Holster for the slide-in battery of a worn hip exoskeleton, between frame and belt. Datum: middle of the frame bridge's front face; x sideways, y up, z toward the wearer.
- Bridge: M3 threads at x = -45, 0, 45 and 4.2 mm holes at x = ±23, all at y = 0.
- Pack, 360 g: drops in from above, y = -26 to 24; 107 wide at z = 3.4, 130 from z = 19.4 to 32.4. Tongues 8 wide at z = 26 catch under edges at y = 12. A finger must push it up from below.
- Docking plug: clips into a 5.8 x 14 opening, 2.5 deep, below the pack at x = -58, z = 24.
- Belt, 3 thick, to be squeezed by a fifth: 8.5 mm holes at x = ±22, y = -20 and 11. The plate behind it needs M3 threads there and brings 240 N.
- Frame links swing in to x = ±58 at z = 0, ±71 at z = 18.
Lithium cells: flame-retardant. 3,000 a year.

The box must locate a wedge-ended pack, and also join belt to frame. So many features in one piece call for moulding, in glass-filled PA6 of a V0 grade.

The walls follow the pack with 0.2 mm of play. The ends slant as the pack does, which keeps them inside the links' swing. The pocket opens upward with half a degree of draft, and its rim stops at y = 18, so the pack's top stands 6 mm proud for the fingers. A 36 x 16 hole in the floor lets a finger push.

Three countersunk screws hold the back to the bridge, and two pegs locate it. The pocket hides those screws, so 7.5 mm holes in the front wall let a driver through. The latch windows run out to the front face, so the mould can draw them without side cores.

Four 8 mm posts pass through the belt and hold threaded inserts; each takes about 60 N. They stand 2.4 mm high, which sets the belt's squeeze.

The model, in FreeCAD:

```python
"""Battery box."""

import math
import FreeCAD as App
import Part
from FreeCAD import Vector

DRAFT, SHUT_OFF = 1.5, 3  # die castings and deep mouldings; where one half of a mould shuts on the other
CLEAR = {2: 2.2, 3: 3.4, 4: 4.5, 5: 5.5}  # ISO 273
SINK = {3: 6.72, 4: 8.96}  # ISO 10642 heads
TIE_X, PEG_X, PEG_D = 45, 23, 4  # screws and pegs in the bridge's web
PACK_BACK = 107
PACK_W = 130
PACK_T = 29
PACK_SLANT = 16
PACK_Y, PACK_Z, PACK_PLAY = -26, 3.4, 0.2  # its underside and its back
BOX_D, BOX_WALL, BOX_RIM, BOX_DRAFT, PUSH_HOLE = 35.2, 2.5, 18, 0.5, (36, 16)  # a finger lifts the pack through the floor
LATCH_Z = 26
LATCH_W = 8
LATCH_Y = 12
DOCK_X = -58
DOCK_Z = 24
DOCK_HOLE = (5.8, 14)
LUMBAR_SCREWS, LUMBAR_POST = [(x, y) for x in (-22, 22) for y in (-20, 11)], 8  # posts through the belt to its lumbar plate
INSERT_D = 4
BELT_T = 3
PINCH = 0.6


def lean(height, angle=DRAFT):
    return height * math.tan(math.radians(angle))


PINCHED = BELT_T - PINCH


def hole(x, y, z, d, depth, countersink):
    """A drilled hole, down from z; countersink is its diameter."""
    r, sink = d / 2, countersink / 2
    section = [(0, 0.3), (sink, 0.3), (sink, 0), (r, r - sink), (r, -depth), (0, -depth), (0, 0.3)]
    face = Part.Face(Part.makePolygon([Vector(x + a, y, z + b) for a, b in section]))
    return face.revolve(Vector(x, y, z), Vector(0, 0, 1), 360)


def profile(points, radii):
    """A closed outline, with a radius at each corner."""
    corners = []
    for i, (point, r) in enumerate(zip(points, radii)):
        back = (points[i - 1] - point).normalize()
        ahead = (points[(i + 1) % len(points)] - point).normalize()
        half = back.getAngle(ahead) / 2
        reach = r / math.tan(half)
        middle = point + (back + ahead).normalize() * (r / math.sin(half) - r)
        corners.append((point + back * reach, middle, point + ahead * reach))
    edges = []
    for i, (start, middle, end) in enumerate(corners):
        edges.append(Part.LineSegment(corners[i - 1][2], start).toShape())
        edges.append(Part.Arc(start, middle, end).toShape())
    return Part.Wire(edges)


def post(x, y, d, z0, z1, draft=1.0):
    """A boss or core pin, d across at its free end z1."""
    height = abs(z1 - z0)
    return Part.makeCone(d / 2 + lean(height, draft), d / 2, height, Vector(x, y, z0), Vector(0, 0, z1 - z0))


def tub(rows, at=(0, 0)):
    """A ruled loft through rounded rectangles (height, width, depth, corner)."""
    wires = []
    for z, w, h, r in rows:
        corners = [(-w / 2, -h / 2), (w / 2, -h / 2), (w / 2, h / 2), (-w / 2, h / 2)]
        wires.append(profile([Vector(at[0] + x, at[1] + y, z) for x, y in corners], [r] * 4))
    return Part.makeLoft(wires, True, True)


def pad(w, h, r, z0, z1, at=(0, 0), draft=DRAFT):
    """A rounded block, w by h at z0, drafted toward z1."""
    less = lean(abs(z1 - z0), draft)
    return tub([(z0, w, h, r), (z1, w - 2 * less, h - 2 * less, max(r - less, 0.3))], at)


BOX_SCREWS = (-TIE_X, 0, TIE_X)


def mirrored(half):
    return half + [(x, -y) for x, y in half[::-1]]


def pack_plan(y, more=0.0):
    """The pack seen from above. Its ends slant past the rear links."""
    half = [(PACK_Z - more, PACK_BACK / 2 + more / 2), (PACK_Z + PACK_SLANT - more / 3, PACK_W / 2 + more), (PACK_Z + PACK_T + more, PACK_W / 2 + more)]
    return profile([Vector(x, y, z) for z, x in mirrored(half)], [2, 3, 1.5, 1.5, 3, 2])


BOX_FOOT, BOX_BACK = PACK_Y - BOX_WALL, PACK_Z - PACK_PLAY - lean(-PACK_Y, BOX_DRAFT)
BOX_HOLES = [hole(x, 0, BOX_BACK, CLEAR[3], BOX_BACK + 0.5, SINK[3] + 0.2) for x in BOX_SCREWS]
POCKET_END = PACK_W / 2 + PACK_PLAY + lean(LATCH_Y - PACK_Y, BOX_DRAFT)  # at the height of the latch


def box_pocket(top):
    """The pack's room up to a height, with the holes in its floor."""
    room = Part.makeLoft([pack_plan(y, PACK_PLAY + lean(y - PACK_Y, BOX_DRAFT)) for y in (PACK_Y, top)], True, True)
    for size, r, at in ((PUSH_HOLE, 6, (0, PACK_Z + PACK_T / 2)), (DOCK_HOLE, 0.4, (DOCK_X, DOCK_Z))):
        opening = pad(*size, r, -BOX_FOOT + 0.5, -PACK_Y - 0.5, at, -1)
        room = room.fuse(opening.rotated(Vector(0, 0, 0), Vector(1, 0, 0), 90))
    return room


def latch_windows():
    """Each runs in from the front, so that the mould can draw it."""
    return [pad(8, 6, 0.5, LATCH_Z - LATCH_W / 2 - 0.5, BOX_D + 0.1, (way * (POCKET_END + 2), LATCH_Y - 3), -SHUT_OFF) for way in (-1, 1)]


def box_moulding():
    """A holster that is open above; a driver reaches the screws in its back through its front."""
    slant, end = PACK_Z + PACK_SLANT - 1, PACK_W / 2 + BOX_WALL + 0.4
    rows = [(0, PACK_BACK / 2 + 1.4), (slant, end - lean(BOX_D - slant, 1)), (BOX_D, end)]
    box = tub([(z, 2 * half, BOX_RIM - BOX_FOOT - 2 * lean(BOX_D - z, 0.7), 1.5) for z, half in rows], (0, (BOX_RIM + BOX_FOOT) / 2))
    posts = [post(x, y, LUMBAR_POST, BOX_D - 0.5, BOX_D + PINCHED, 2) for x, y in LUMBAR_SCREWS]
    pegs = [post(x, 0, PEG_D - 0.1, 0.5, -2, 2) for x in (-PEG_X, PEG_X)]
    box = box.fuse(posts + pegs).removeSplitter()
    box = box.cut([box_pocket(BOX_RIM + 1), *latch_windows()])
    box = box.cut([Part.makeCylinder(INSERT_D / 2, PINCHED + 5, Vector(x, y, BOX_D - 4)) for x, y in LUMBAR_SCREWS])
    return box.cut([post(x, 0, 7.5, BOX_D + 1, BOX_D - 4) for x in BOX_SCREWS])


result = box_moulding().cut(BOX_HOLES).removeSplitter()
Part.show(result)
```
